This arm carries one motor of a folding drone and swings on a vertical post. Datum: post axis; x along the arm, z up from its underside, mm.
- Post: 6 across at its foot, z = 2.5, and tapering upward by 0.7 degrees a side. The arm bears on a 13 mm washer at z = 3, and a keeper stands at z = 10.15.
- A keyed cam, 10.9 across with its underside at z = 8.3, presses down with 19 N. Its two bumps, 0.75 high with 27 degree ramps, lie at radius 4.1 to 5.15. The arm must click at two positions 113 degrees apart.
- Stops: open, the body's wall meets the y = -6.7 flank at x = 9 to 10; folded, the pod lies against the body's top shell.
- Motor: axis at (79.4, -7.2), base 16 across and 2 thick, three M1.6 threads on a 10 mm circle, underside at z = 6.8. Thrust 1.15 N, reaction 12 N mm. Its plug, 6.6 x 4.2 x 1.5, must pass inward.
- A cover closes the arm from below. Four 1.4 x 4 thread-forming screws hold it, at (25, -2.2), (64, -2.2), (81.2, -1.7) and (81.2, -12.7); its screw cups meet the arm at z = 2.5 along the beam and 3.5 beside the motor.
- The cover's leg joins below the motor, 5.2 to 11.4 beyond its axis. It brings in 15 N, 33.5 below the arm.
- Six wires up to 0.7 run hidden from motor to hinge.
- A light shines through the y = -6.9 flank, x = 32.5 to 55.5.

Quantity: 60,000 a year.

Wires must go in easily and stay hidden, so the arm is a channel open below, 9.4 mm wide and 13 mm high with 1.1 mm walls. That shape also leaves a two-plate mould without slides, in polycarbonate.

An open channel is weak in twist, and the leg pulls on it from well below. One zigzag rib, 0.9 mm thick, runs along the roof between two screw bosses and braces the walls against each other, with rounded bends.

The neck beside the eye, x = 11 to 15, is the weakest place: it is only 7 mm high and lies outside the zigzag. When the leg's 15 N push upward, 74 mm farther out, they bend it with 1,110 N mm; on a section modulus of 24 mm³ that is 46 MPa, and ABS yields at about 45. So the arm is moulded in polycarbonate, which yields at about 60 MPa and shrinks much alike. It cracks more easily round a tight thread, so the pilot holes are 1.2 mm wide, 0.85 of the screws' 1.4.

That alone is not enough when the leg is pushed sideways. The 15 N then act 45 mm below the neck's centre of twist and twist it with 675 N mm; with a roof of 1.1 mm, on a torsion modulus of 8.4 mm³, that is 80 MPa in shear, where polycarbonate yields at about 35. So the roof is 3 mm thick from the eye to the first cover screw, x = 25, where the zigzag takes over. The modulus is then 23 mm³ and the shear 29 MPa; the upward push still bends the neck to 45 MPa. The walls stay at 1.1 mm, because the wires run close beside them and the cover fits between them. So thick a roof cools slowly, and the first mouldings must show whether its top sinks.

The eye is 7 mm high. Its bore narrows with the post, from 6.12 mm at the underside to 5.99 mm under the well, and stays 0.13 mm wider than the post. A well in its top holds the cam, with two pairs of notches about 120 degrees apart. Each notch lies 3.6 degrees past its stop, so the cam keeps pressing the arm home.

The motor sits in a shallow round seat on a 1.2 mm floor, screwed from below. A slot of 1.8 x 7 mm in that floor passes the plug. A lug at the pod's end takes the leg's top, and a notch in the flank takes the light's window.

The part in CadQuery (millimetres):

```python
"""Front arm left, moulded in polycarbonate."""

import math
import cadquery as cq

WALL = 1.1
CORNER_R, ROOT_R = 0.55, 0.3  # inside corners: half a wall between walls, a quarter at the roots of ribs and beside what is seated there
DRAFT, SHUT_OFF = (math.tan(math.radians(a)) for a in (0.7, 3.5))  # of walls, and of the edges of notches where the mould's halves meet
PILOT = 1.2  # for the 1.4 thread-forming screws, in polycarbonate
BOSS = 3.3
ARM_HALF, ARM_H, POD_R, POD_H, SEAT_Z, SEAT_T = 4.7, 13, 9.7, 9, 6.8, 1.2
EYE_R = 6.7
EYE_H = 7
HUB_D = 8
POST_D = 6
WELL_Z = 5.15
WELL_T = 1.6
DETENT_Z = 5.3
DETENT_R = 5.45
BUMP_H, BUMP_TIP, BUMP_R, RAMP, NOTCH_SPARE = 0.75, 0.5, (4.1, 5.15), 27, 0.15
FRONT = dict(length=79.4, beam=2.2, motor=7.2, eye=3, step=16, ramp=15.5, screws=(25, 64), fold=113)  # folds until its pod lies against the top shell
length, beam, motor, eye = (FRONT[key] for key in ("length", "beam", "motor", "eye"))
WINDOW_X, WINDOW_H, COVER_T, COVER_SEAT = (32.5, 55.5), 5.3, 1.2, 1.3
LEAD_SLOT = (7.3, 5.5, 3.5)  # from and to, inboard of the motor, and half length: it passes the motor's plug
BULKHEAD_X, BULKHEAD_Z, BULKHEAD_LEG = (8.8, 10.8), 4.1, 3
BRACE_Z, BRACE_T, BRACE_R, BRACES = 6.2, 0.9, 0.5, 6  # a zigzag of ribs keeps a front arm from twisting
NECK_ROOF = 3  # the roof's thickness between the eye and the zigzag, where it alone bears the twist
LEG_SCREW, LEG_CUP_Z = (5.8, 72), 3.5  # radius and angle from the motor; the height of their cups, which keeps their tips off the motor's base
LUG_WALL = 0.9
LEG_TOP = (5.2, 11.4, 4.8)
MOTOR_PCD = 10
MOTOR_HOLES = (240, 0, 120)
MOTOR_CLEAR = 1.8
BASE_D = 16


def belt(wheels, grow=0.0, z=0.0):
    """The outline round circles (x, y, r), anticlockwise; a negative r is a hollow. It is offset outward by grow."""
    ways = [math.atan2(b[1] - a[1], b[0] - a[0]) - math.acos((a[2] - b[2]) / math.dist(a[:2], b[:2])) for a, b in zip(wheels, wheels[1:] + wheels[:1])]
    bends = []
    for k, (x, y, r) in enumerate(wheels):
        start, end = ways[k - 1], ways[k]
        turn = (end - start) % math.tau if r >= 0 else -((start - end) % math.tau)
        spots = [(r + grow, start + turn * t) for t in (0, 0.5, 1)] if r else [(grow / math.cos(turn / 2), start + turn / 2)]
        bends.append([cq.Vector(x + reach * math.cos(t), y + reach * math.sin(t), z) for reach, t in spots])
    edges = []
    for bend, onward in zip(bends, bends[1:] + bends[:1]):
        if len(bend) > 1:
            edges.append(cq.Edge.makeThreePointArc(*bend))
        edges.append(cq.Edge.makeLine(bend[-1], onward[0]))
    return cq.Wire.assembleEdges(edges)


def corners(points):
    """The circles that round a polygon's corners (x, y, r)."""
    if sum(a[0] * b[1] - b[0] * a[1] for a, b in zip(points, points[1:] + points[:1])) < 0:
        points = points[::-1]
    wheels = []
    for before, (x, y, r), after in zip(points[-1:] + points, points, points[1:] + points[:1]):
        a, b = (cq.Vector(p[0] - x, p[1] - y, 0).normalized() for p in (before, after))
        centre = cq.Vector(x, y, 0) + (a + b) * (r / abs(a.cross(b).z) if r else 0)
        wheels.append((centre.x, centre.y, math.copysign(r, b.cross(a).z)))
    return wheels


def oblong(x0, x1, y0, y1, r):
    return corners([(x0, y0, r), (x1, y0, r), (x1, y1, r), (x0, y1, r)])


def block(wheels, *levels):
    """A solid through one outline at several levels (height, offset)."""
    return cq.Workplane(obj=cq.Solid.makeLoft([belt(wheels, grow, z) for z, grow in levels], True))


def drafted(wheels, root, tip, lean=DRAFT):
    return block(wheels, (root, 0), (tip, -lean * abs(tip - root)))


def slab(points, y0, y1):
    """A polygon in x and z, drawn straight from y0 to y1."""
    return cq.Workplane("XZ", origin=(0, y1, 0)).polyline(points).close().extrude(y1 - y0)


def peg(x, y, root, tip, d, lean=DRAFT):
    """A round boss or core pin, d across at its root."""
    foot, high = cq.Plane(origin=(x, y, root), xDir=(0.6, 0.8, 0), normal=(0, 0, tip - root)), abs(tip - root)
    pin = cq.Solid.makeCone(d / 2, d / 2 - lean * high, high) if lean else cq.Solid.makeCylinder(d / 2, high)
    return cq.Workplane(obj=pin.moved(cq.Location(foot)))


def inside_corners(part):
    """The edges at which two faces meet in a notch."""
    solid, found = part.solids().val(), []
    for edge in solid.Edges():
        point, faces = edge.positionAt(0.5), edge.ancestors(solid, "Face").Faces()
        if len(faces) == 2:
            a, b = (face.normalAt(point) for face in faces)
            # in a notch, a step out of one face leads into the other's material
            if a.cross(b).Length > 0.3 and solid.isInside(point + (a - b) * 0.005):
                found.append(edge)
    return part.newObject(found)


def polar(r, degrees, x=0.0, y=0.0):
    return x + r * math.cos(math.radians(degrees)), y + r * math.sin(math.radians(degrees))


def arm_outline():
    """Eye, beam and pod in plan: the pod's rim is flush with the beam's inner flank."""
    inner, outer = beam - ARM_HALF, beam + ARM_HALF
    return [(0, 0, EYE_R), (12.8, inner - 14, -14), (length, motor, POD_R), (length - 12.6, outer + 3, -3)]


def arm_body(wall):
    """The arm's outside, or with a wall the room in it, open below."""
    top, eye_top = ARM_H - wall, eye + EYE_H
    solid = block(arm_outline(), (-1 if wall else 0, -wall), (top - 1.3 + wall / 2, -0.15 - wall), (top, -1.45 - wall / 2))
    r = POD_R + 0.6
    ramp = cq.Solid.makeCone(r + wall * 0.6, r + wall * 0.6 + (FRONT["ramp"] - r) * 1.25, 5, cq.Vector(length, motor, POD_H - wall))
    rise = [(-12, eye_top - wall), (17 + wall / 2, eye_top - wall), (22 + wall / 2, eye_top + 5 - wall), (-12, 16)]
    return solid.cut(cq.Workplane(obj=ramp)).cut(slab(rise, -20, 20).rotate((17, beam, 0), (17, beam, 1), 18))


def arm_underside():
    """All under the arm's stepped lower edge."""
    step = FRONT["step"]
    return slab([(-30, eye), (step, eye), (step + eye * 1.3, 0), (120, 0), (120, -50), (-30, -50)], -40, 40)


def window_notch(y0, y1):
    (a, b), lean = WINDOW_X, (WINDOW_H + 1) * SHUT_OFF
    return slab([(a - lean, -1), (b + lean, -1), (b, WINDOW_H), (a, WINDOW_H)], y0, y1)


def wire_gate():
    """Where the leads leave the eye."""
    return drafted(oblong(-9, -HUB_D / 2 - 0.2, -4.1, 1.4, 0.6), eye - 1, eye + WELL_Z - WELL_T, lean=SHUT_OFF)


def motor_holes():
    return [polar(MOTOR_PCD / 2, a, length, motor) for a in MOTOR_HOLES]


def cover_screws():
    """Two along the beam; a front cover has two more at the root of its leg. Each with the height at which its cup meets the arm's boss."""
    leg = [(*polar(LEG_SCREW[0], s * LEG_SCREW[1], length, motor), LEG_CUP_Z) for s in (1, -1)]
    return [(x, beam, COVER_SEAT + COVER_T) for x in FRONT["screws"]] + leg


def braces():
    """One zigzag from one of the beam's screw bosses to the other, rounded inside each bend."""
    (start, end), reach = FRONT["screws"], ARM_HALF - WALL / 2
    step = (end - start) / BRACES
    half = BRACE_T / 2 * math.hypot(step, 2 * reach) / step
    nodes = [(start, 0), *((start + step * (k + 0.5), reach * (-1) ** k) for k in range(BRACES)), (end, 0)]
    flank = lambda s: [(x, beam + y + s * half, BRACE_R if s * y < 0 else 0) for x, y in nodes]
    return drafted(corners(flank(1) + flank(-1)[::-1]), BRACE_Z, ARM_H - WALL / 2, lean=-0.009)


def neck_roof():
    """It thickens the roof from the eye to the first brace, stays above the wires and is bevelled into the walls."""
    low, high, foot = eye + EYE_H - NECK_ROOF, ARM_H - NECK_ROOF, 17 + NECK_ROOF / 2
    way = lambda top: block(arm_outline(), (0, 0.1 - WALL), (top - CORNER_R, 0.05 - WALL), (top, 0.05 - WALL - CORNER_R))
    rise = slab([(foot - 2, low - 2), (foot + 5, low + 5), (40, low + 5), (40, low - 2)], -20, 20).rotate((17, beam, 0), (17, beam, 1), 18)
    roof = block(oblong(EYE_R / 2, FRONT["screws"][0], -20, 20, 0), (low - 1, 0), (ARM_H, 0)).intersect(arm_body(WALL / 2))
    return roof.cut(way(low)).cut(way(high).intersect(rise))


def leg_outline(section, grow=0.0):
    x0, x1, half = section
    return oblong(length + x0 - grow, length + x1 + grow, motor - half - grow, motor + half + grow, max(1.1 + grow, 0.3))


def detent_bump(inner, outer):
    tip, root = BUMP_TIP / 2, BUMP_TIP / 2 + BUMP_H / math.tan(math.radians(RAMP))
    return slab([(-tip, -BUMP_H), (tip, -BUMP_H), (root, 0), (root, 0.3), (-root, 0.3), (-root, 0)], inner, outer)


def detent_notch(way):
    """It lies a little past the arm's stop, so that the bump stays on one ramp and presses the arm home."""
    bump = detent_bump(BUMP_R[0] - 0.2, DETENT_R + 1).translate((way * NOTCH_SPARE / math.tan(math.radians(RAMP)), 0, -NOTCH_SPARE))
    return bump.intersect(peg(0, 0, -2, 2, 2 * DETENT_R + 0.1, 0))


floor = eye + WELL_Z
part = arm_body(0).union(block(leg_outline(LEG_TOP), (0, 0), (6, -0.1), (7.4, -0.8)))
room = (
    arm_body(WALL)
    .cut(peg(length, motor, SEAT_Z - SEAT_T, 14, 2 * POD_R, -DRAFT))
    .cut(peg(0, 0, floor - WELL_T, 14, 2 * EYE_R, -DRAFT))
    .solids()
)
part = part.cut(room)

# hub of the eye, and the cover's screw bosses
part = part.union(peg(0, 0, floor - 0.6, eye - 1, HUB_D + 0.1))
for x, y, z in cover_screws():
    part = part.union(peg(x, y, z, ARM_H, BOSS - 0.2, -DRAFT).intersect(arm_body(WALL / 2)))

# the braces, and an arch over the wires that braces the wall which meets the open stop
part = part.union(braces().intersect(arm_body(WALL / 2)))
inner, outer, top = beam - ARM_HALF + WALL / 2, beam + ARM_HALF - WALL / 2, eye + EYE_H - WALL / 2
for y, z in ((inner, BULKHEAD_Z), (outer + WALL / 2 - BULKHEAD_LEG, COVER_T + 0.1)):
    part = part.union(drafted(oblong(*BULKHEAD_X, y, outer, 0), top, eye + z))

# inside corners at the eye and the pod, then along the braces
braced = lambda edge: FRONT["screws"][0] - BOSS < edge.positionAt(0.5).x < FRONT["screws"][1] + BOSS / 2
inside = lambda: inside_corners(part).filter(lambda edge: edge.distance(room.val()) < 0.01)
part = inside_corners(part).filter(lambda edge: edge.IsClosed() and abs(edge.Center().z - (SEAT_Z - SEAT_T)) < 0.01).fillet(ROOT_R)
part = inside().filter(lambda edge: not braced(edge) and edge.positionAt(0.5).z < ARM_H - 2).fillet(CORNER_R)
part = inside().filter(braced).fillet(ROOT_R)

# the neck's thicker roof, against the leg's twist
part = part.union(neck_roof())

# the socket for the leg
part = part.cut(drafted(leg_outline(LEG_TOP, -LUG_WALL), -0.1, SEAT_Z - SEAT_T, lean=0.018))
for x, y, z in cover_screws():
    part = part.cut(peg(x, y, z, ARM_H - WALL, PILOT, 0.009))
part = part.cut(arm_underside())

# the bore with its lead-in, the detent's well and notches
part = (
    part.cut(peg(0, 0, eye - 0.1, eye + EYE_H, POST_D + 0.12))
    .cut(peg(0, 0, eye - 0.1, eye + 0.5, POST_D + 0.75, 0.8))
    .cut(peg(0, 0, floor, 16, 2 * DETENT_R + 0.3, 0))
    .cut(wire_gate())
)
for a, way in ((0, 1), (FRONT["fold"], -1)):
    for half in (0, 180):
        part = part.cut(detent_notch(way).rotate((0, 0, 0), (0, 0, 1), a + half).translate((0, 0, eye + DETENT_Z)))

# motor seat
part = part.cut(peg(length, motor, SEAT_Z, 12, BASE_D + 0.2, 0).faces("<Z").edges().fillet(ROOT_R))
part = part.cut(peg(length, motor, 3, 9, 5, 0))
for x, y in motor_holes():
    part = part.cut(peg(x, y, 3, 9, MOTOR_CLEAR, 0))
part = part.cut(drafted(oblong(length - LEAD_SLOT[0], length - LEAD_SLOT[1], motor - LEAD_SLOT[2], motor + LEAD_SLOT[2], 0.3), 3, 9, lean=0))
part = part.cut(window_notch(beam + 2.5, beam + 6))

result = part.mirror("XZ")
```
